Close the open side of a drone's body, between its upper and lower plates. The plates are 2.5 mm thick and their facing surfaces are 55 mm apart. They can be slotted for you at three places: the middle of the side and 65 mm to each side of it. At both ends stand the arm blocks, which leave 226.1 mm at your inner face.

The panel keeps dust and spray off the wiring and carries no load that counts. It should go in while the upper plate is off and need nothing more to hold it. Nothing may stand proud of the plates' outer faces, because other parts are mounted there. We need 800 a year.

With no load to carry, the panel can be thin: 1.5 mm carbon-epoxy sheet, routed to outline.

It is held by shape alone. Three tabs on each long edge stand in the plates' slots, and the upper plate traps it when it is screwed down. That saves screws and brackets on 800 pieces. The tabs are 2.4 mm high in 2.5 mm plates, so they end just below the outer face.

A length of 226 mm fills the gap between the arm blocks with 0.1 mm to spare, and the 55 mm height matches the plates' spacing. Each tab is 8 mm wide, with roots of 1.6 mm radius because a round cutter can't leave a sharp inner corner. The slots must therefore be longer than the tab: 11.2 mm of straight length at least. Both edges are alike, so the panel fits either way up.

The part in build123d (millimetres):

```python
"""Side panel."""

from math import hypot
from build123d import *

BAY_H = 55
PANEL_T = 1.5
PANEL_LEN = 226
TAB_W = 8
TAB_H = 2.4
TAB_ROOT = 1.6
PANEL_TABS = (-65, 0, 65)
SIDES = (-1, 1)


def corners(sketch, *points):
    return [v for v in sketch.vertices() if any(hypot(v.X - x, v.Y - y) < 0.01 for x, y in points)]


def tabbed(length, height, tabs, edges):
    """A panel that stands on y = 0, with tabs on the edges named (1 the upper, -1 the lower)."""
    with BuildSketch() as outline:
        with Locations((0, height / 2)):
            Rectangle(length, height)
        with Locations(*[(x, height / 2 + s * (height + TAB_H) / 2) for x in tabs for s in edges]):
            Rectangle(TAB_W, TAB_H)
        fillet(corners(outline, *[(x + a * TAB_W / 2, (1 + s) * height / 2) for x in tabs for a in SIDES for s in edges]), TAB_ROOT)
    return outline.sketch


with BuildPart() as part:
    extrude(tabbed(PANEL_LEN, BAY_H, PANEL_TABS, SIDES), amount=PANEL_T, dir=(0, 0, 1))

result = part.part
```
